A pool cleaner's track must run forward for at least 75 % of the time and back for a short spell. This cam does the timing: it turns slowly, once in about 100 turns of the turbine, and moves a fork that shifts the gears.

It turns on a fixed 5 mm pin. Distances run along that pin. The case's wall is at −13.3 beside the pin, and a gear that also turns on the pin starts at 30.3. From 30.5 on, another wheel's teeth come within 4 mm of the axis. The wheel that drives the cam is pressed on at 26 to 30.

The fork has two 3 mm steel pins, 6.6 mm apart along the axis, pointing at the cam with their tips 10.5 mm from it. Their middle must stand at 5.6 for forward and 2.4 for reverse. They push with up to 37 N. Wet, no grease; 100,000 a year.

Both directions have to be held, so a wavy rib runs between the two pins and no return spring is needed. The rib is about 3.5 mm thick on its rests and reaches a radius of 13, so the pins overlap it by 2.5 mm. Its faces follow the room that the pins sweep, plus 0.05 mm of play.

One ramp of 28° leads from forward to reverse and another leads back, with a dwell of 8° between them. That leaves 360 − 56 − 8 = 296° of full forward, 82 % of the turn. The ramp is steep, close to 45° at its middle. The slow train behind the cam has torque to spare for it.

An 8 mm hexagon takes the driving wheel. It ends in a round nose of 7.4 mm, which bears on the next gear and stays inside the teeth that pass 4 mm from the axis. Moulded acetal runs on steel pins without grease.

The model, in build123d:

```python
"""Cam A."""

from math import asin, atan2, copysign, cos, degrees, pi, radians, sin, sqrt, tan
from build123d import *

DRAFT = 1
LAND = 2.8
PLAY = 0.1
SHAFT_Z = 112  # turbine, drive shafts, layshafts and pulleys
LAY_D = 5
SHIFT = 4
SHIFTER_ARM = 42
SHIFTER_SWING = degrees(asin(SHIFT / SHIFTER_ARM))
PIVOT_Z = SHAFT_Z - sqrt(SHIFTER_ARM**2 - SHIFT**2)
MODULE = 0.8
PINION_TEETH = 11
WHEEL_TEETH = 51
GEAR_FACE = 4
CAM_REVERSE = {"A": 8, "B": 2}  # degrees of the cam's turn in full reverse mesh
CAM_Z = SHAFT_Z - MODULE * (PINION_TEETH + WHEEL_TEETH) / 2
CAM_R = 13
CAM_RAMP = 28
CAM_HUB_D = 10
CAM_KEY = 8
CAM_NOSE_D, CAM_NOSE = 7.4, 0.6  # the cam ends round where the second timing wheel passes it
FORK_PIN_D = 3
FORK_HALF = 3.3
FORK_R = 10.5
FORK_PLAY = 0.05
FORK_ARM = CAM_Z - PIVOT_Z
STACK_Y = 26
CASE_FRONT = -13.2
CASE_REAR = 39.3
TOP = Plane.XY
FRONT = Plane.XZ


def outline(points, plane=TOP, at=0.0, grow=0.0):
    """A sketch through points (u, v) or (u, v, corner radius), grown outward by grow."""
    corners = [Vector(p[0], p[1], at) for p in points]
    hand = copysign(1, sum(a.X * b.Y - a.Y * b.X for a, b in zip(corners, corners[1:] + corners[:1])))
    marks = []
    for k, corner in enumerate(corners):
        into, out = (corner - corners[k - 1]).normalized(), (corners[(k + 1) % len(corners)] - corner).normalized()
        turn = atan2(into.cross(out).Z, into.dot(out))
        outward = Vector((into + out).Y, -(into + out).X).normalized() * hand
        corner += outward * (grow / cos(turn / 2))
        if len(points[k]) < 3 or abs(turn) < 1e-4:
            marks.append([corner])
            continue
        convex = copysign(1, turn * hand)
        radius = max(points[k][2] + grow * convex, 0.3)
        run = radius * tan(abs(turn) / 2)
        marks.append([corner - into * run, corner - outward * (convex * radius * (1 / cos(turn / 2) - 1)), corner + out * run])
    edges = []
    for mark, following in zip(marks, marks[1:] + marks[:1]):
        edges += [Edge.make_three_point_arc(*mark)] if len(mark) > 1 else []
        edges.append(Edge.make_line(mark[-1], following[0]))
    return plane * Face(Wire(edges))


def polar(radius, angle, centre=(0, 0)):
    return (centre[0] + radius * cos(radians(angle)), centre[1] + radius * sin(radians(angle)))


def hexagon(flats):
    return [polar(flats / sqrt(3), 60 * k) for k in range(6)]


def prism(points, start, end, plane=TOP, draft=DRAFT, grow=0.0):
    """An outline extruded from start to end; it narrows on the way by draft."""
    foot = outline(points, plane, start, grow)
    with BuildPart() as feature:
        if draft:
            loft([foot, outline(points, plane, end, grow - abs(end - start) * tan(radians(draft)))], ruled=True)
        else:
            extrude(foot, amount=end - start, dir=plane.z_dir)
    return feature.solid()


def turned(points, centre=(0, 0), plane=TOP, grow=0.0):
    """An outline of (radius, height) revolved about the normal of plane."""
    with BuildPart() as feature:
        revolve(outline(points, FRONT, 0, grow), Axis.Z)
    return plane * Pos(*centre) * feature.solid()


def peg(diameter, start, end, centre=(0, 0), plane=TOP, draft=DRAFT):
    """A round boss or hole from start to end; it narrows on the way by draft."""
    return turned([(0, start), (diameter / 2, start), (diameter / 2 - abs(end - start) * tan(radians(draft)), end), (0, end)], centre, plane)


def rod(diameter, start, end, centre=(0, 0), plane=TOP):
    return peg(diameter, start, end, centre, plane, 0)


def cut(*tools):
    add(list(tools), mode=Mode.SUBTRACT)


def fork_pin(side, way, angle):
    """Where the front (way -1) or rear (1) pin stands when the cam has this angle under the fork: round the cam in degrees, and along it.
    The track runs forward at 0 and back at 180."""
    left = 180 - abs((angle + 180) % 360 - 180) - CAM_REVERSE[side] / 2
    swing = -radians(SHIFTER_SWING) * cos(pi * min(max(left / CAM_RAMP, 0), 1))
    along = SHIFT + FORK_ARM * sin(swing) + way * FORK_HALF * cos(swing)
    return angle + degrees((FORK_ARM * (1 - cos(swing)) + way * FORK_HALF * sin(swing)) / FORK_R), along


def cam_face(side, way, angle):
    """How far along the cam the face lies that one pin sweeps, with its play."""
    pins = [(FORK_R * radians(at - angle), along) for at, along in (fork_pin(side, way, angle + k / 4) for k in range(-48, 49))]
    radius = FORK_PIN_D / 2 + FORK_PLAY
    return way * min(way * along - sqrt(radius**2 - aside**2) for aside, along in pins if abs(aside) < radius)


def cam_flank(side, way, sunk=0.0):
    """The room before (way -1) or behind (1) the wavy rib that runs in the shifter's fork, in two halves."""
    halves = []
    for first in (0, 180):
        heights = {angle: cam_face(side, way, angle) - way * sunk for angle in range(first, first + 181, 2)}
        rims = [Edge.make_spline([Vector(*polar(radius, angle), z) for angle, z in heights.items()], parameters=list(heights))
            for radius in (CAM_HUB_D / 2 - 1, CAM_R + 2)]
        halves.append(Solid.extrude(Face.make_surface_from_curves(*rims), (0, 0, way * 11)))
    return halves


side = "A"

hub, start, end = CAM_HUB_D / 2, CASE_FRONT - 0.05, STACK_Y + GEAR_FACE + 0.25
with BuildPart() as cam:
    add(turned([(hub - 0.5, SHIFT - 5), (CAM_R - 0.1, SHIFT - 5), (CAM_R, SHIFT + 5), (hub - 0.5, SHIFT + 5)]))
    for room in cam_flank(side, -1) + cam_flank(side, 1):
        cut(room)
    add(turned([(0, start), (hub - 0.3, start), (hub, SHIFT), (hub - 0.25, STACK_Y), (0, STACK_Y)]))
    add([prism(hexagon(CAM_KEY), STACK_Y, STACK_Y + LAND, draft=0), prism(hexagon(CAM_KEY), STACK_Y + LAND, end - CAM_NOSE, draft=5)])
    add(peg(CAM_NOSE_D, end - CAM_NOSE, end))
    cut(rod(LAY_D + PLAY, CASE_FRONT - 1, CASE_REAR))

result = cam.part
```
